- A servo needs 10,000 of these a year: the first wheel after the motor.
- Datum: the face of the bush below, on the wheel's axis.
- Driven by a 10-tooth pinion: module 0.3, 20°, shift +0.4, centres 9.0 mm. Its teeth cover the wheel's whole height.
- Turns as one with a hardened 12-tooth pinion, whose end is turned to 3.7 mm across the tooth tips over 1.0 mm, from 0.05 mm up. That pinion runs on the pin.
- Room: a fixed wall 7.95 mm from the axis; other gears pass 1.5 mm up.
- Load: 7.3 N at the teeth, 0.055 N m, 5,000 rpm, greased.

A 5:1 step at 9.0 mm centres gives 50 teeth of module 0.3. With a shift of −0.4 the tips reach 7.68 mm, which clears the wall by 0.27 mm.

The load is small: 7.3 N on a 1 mm face is about 66 MPa at the tooth root. Free-cutting brass carries that, and it is soft enough to solve the joint as well. The bore is plain, 3.62 mm, so the pinion's 3.7 mm steel tooth tips press in 0.08 mm tight and bite like a knurl. No broaching is needed.

The disc is turned, reamed and hobbed, and a lead-in at the upper face starts the pinion square. At 1.0 mm thick it is level with the pinion's turned end and leaves 0.45 mm under the gears above.

CAD program (build123d, mm):

```python
"""Wheel A."""

import functools
import math
from build123d import *

LEAD_IN = 0.3
WHEEL_A = (0.3, 50, -0.4, 0.04)
PRESSURE_ANGLE = 20
WHEEL_A_T = 1.0
STUB_A_D = 3.7
STUB_BITE = 0.08
ON_BASE = (Align.CENTER, Align.CENTER, Align.MIN)


def tip_d(gear):
    module, teeth, shift, _ = gear
    return module * (teeth + 2 + 2 * shift)


def root_d(gear):
    module, teeth, shift, _ = gear
    return module * (teeth - 2.5 + 2 * shift)


def flank(gear, top_d):
    """One involute flank from the root up to top_d, as (radius, half the tooth's angle)."""
    module, teeth, shift, thinned = gear
    alpha = math.radians(PRESSURE_ANGLE)
    base_r, root_r = module * teeth / 2 * math.cos(alpha), root_d(gear) / 2
    at_pitch = (math.pi / 2 + 2 * shift * math.tan(alpha) - thinned / module) / teeth
    points = []
    for share in (0, 0.25, 0.6, 1):
        r = root_r + share * (top_d / 2 - root_r)
        roll = math.acos(min(base_r / r, 1))
        points.append((r, at_pitch + math.tan(alpha) - alpha - math.tan(roll) + roll))
    return points


def toothed(gear):
    """The outline of a spur gear, with a tooth on +x."""
    side, step = flank(gear, tip_d(gear)), 2 * math.pi / gear[1]
    polar = lambda r, a: (r * math.cos(a), r * math.sin(a))
    with BuildSketch() as outline:
        with BuildLine():
            for a in (k * step for k in range(gear[1])):
                rising = [polar(r, a - half) for r, half in side]
                falling = [polar(r, a + half) for r, half in reversed(side)]
                Spline(*rising)
                ThreePointArc(rising[-1], polar(side[-1][0], a), falling[0])
                Spline(*falling)
                ThreePointArc(falling[-1], polar(side[0][0], a + step / 2), polar(side[0][0], a + step - side[0][1]))
        make_face()
    return outline.sketch


def mouth(d, way):
    """What the lead-in takes off a bore of diameter d that runs from z = 0 up (way 1) or down (-1)."""
    with BuildPart() as cone:
        with BuildSketch(Plane.XZ):
            Polygon((0, 0), (d / 2 + LEAD_IN, 0), (0, way * (d / 2 + LEAD_IN)), align=None)
        revolve(axis=Axis.Z)
        Box(2 * d, 2 * d, 4 * LEAD_IN, mode=Mode.INTERSECT)
    return cone.part


@functools.cache
def make_wheel_a():
    """The 12-tooth pinion's turned end bites into the plain brass bore as a knurl does. z = 0 is the wheel's underside, 0.05 mm above the bush's face."""
    with BuildPart() as wheel:
        extrude(toothed(WHEEL_A), WHEEL_A_T)
        Cylinder((STUB_A_D - STUB_BITE) / 2, WHEEL_A_T, align=ON_BASE, mode=Mode.SUBTRACT)
        with Locations((0, 0, WHEEL_A_T)):
            add(mouth(STUB_A_D - STUB_BITE, -1), mode=Mode.SUBTRACT)
    return wheel.part


result = make_wheel_a()
```
